To lock a cargo carrier to a car, a pin is pushed by hand through a hitch receiver, up to 70 mm wide outside, and the square beam inside it. The receiver is made for the standard 15.9 mm (5/8 inch) pin, and the beam's holes are 16.67 mm; a bought R-clip of 4 mm wire, with one straight leg, must secure the far end, and the near end must not pull through. Hard braking of 241 kg at 1 g puts 2.4 kN across the pin at two planes, in rain and road salt, and 20,000 are needed a year.

The receiver fixes the diameter, so strength is no issue: 2.4 kN over two sections of 198 mm² is 6 MPa. Mild steel S235 bar of 15.875 mm is enough, and it bends easily.

The handle is the bar itself. A 65° bend at a 24 mm centre-line radius can't pass the hole, and the 38 mm of straight bar beyond it gives a grip. The inside of the bend has a radius of about one diameter.

The straight shank is 90 mm long. The clip's cross hole is 9 mm from the tip, which leaves 79 mm between the wire and the bend. The widest receiver fits with 9 mm to spare. The hole is 4.5 mm for the 4 mm wire and is drilled in a jig after bending, square to the handle's plane.

A 1 mm chamfer leads the tip into the holes. Zinc plating of 12 µm resists salt and brings the pin to 15.9 mm, so it still slides freely.

The part in CadQuery (millimetres):

```python
"""Hitch pin. The tip is at the origin, the shank along x, and the handle rises."""

import math

import cadquery as cq

PIN_D = 15.875  # 5/8 inch, the standard pin of a 2 inch receiver
PIN_SHANK, PIN_HANDLE, PIN_BEND, PIN_BEND_R = 90, 38, 65, 24
PIN_CHAMFER = 1  # leads the pin into its holes
CLIP_SETBACK, CLIP_HOLE = 9, 4.5  # cross hole for a 4 mm R-clip

bend = math.radians(PIN_BEND)
path = (
    cq.Workplane("XZ")
    .lineTo(PIN_SHANK, 0)
    .tangentArcPoint(
        (PIN_SHANK + PIN_BEND_R * math.sin(bend), PIN_BEND_R * (1 - math.cos(bend))),
        relative=False,
    )
    .polarLine(PIN_HANDLE, PIN_BEND)
    .wire()
)

clip_hole = (
    cq.Workplane("XZ", origin=(CLIP_SETBACK, 0, 0))
    .circle(CLIP_HOLE / 2)
    .extrude(PIN_D, both=True)
)

pin = (
    cq.Workplane("YZ")
    .circle(PIN_D / 2)
    .sweep(path)
    .faces("%PLANE")
    .edges()
    .chamfer(PIN_CHAMFER)
    .cut(clip_hole)
)

result = pin
```
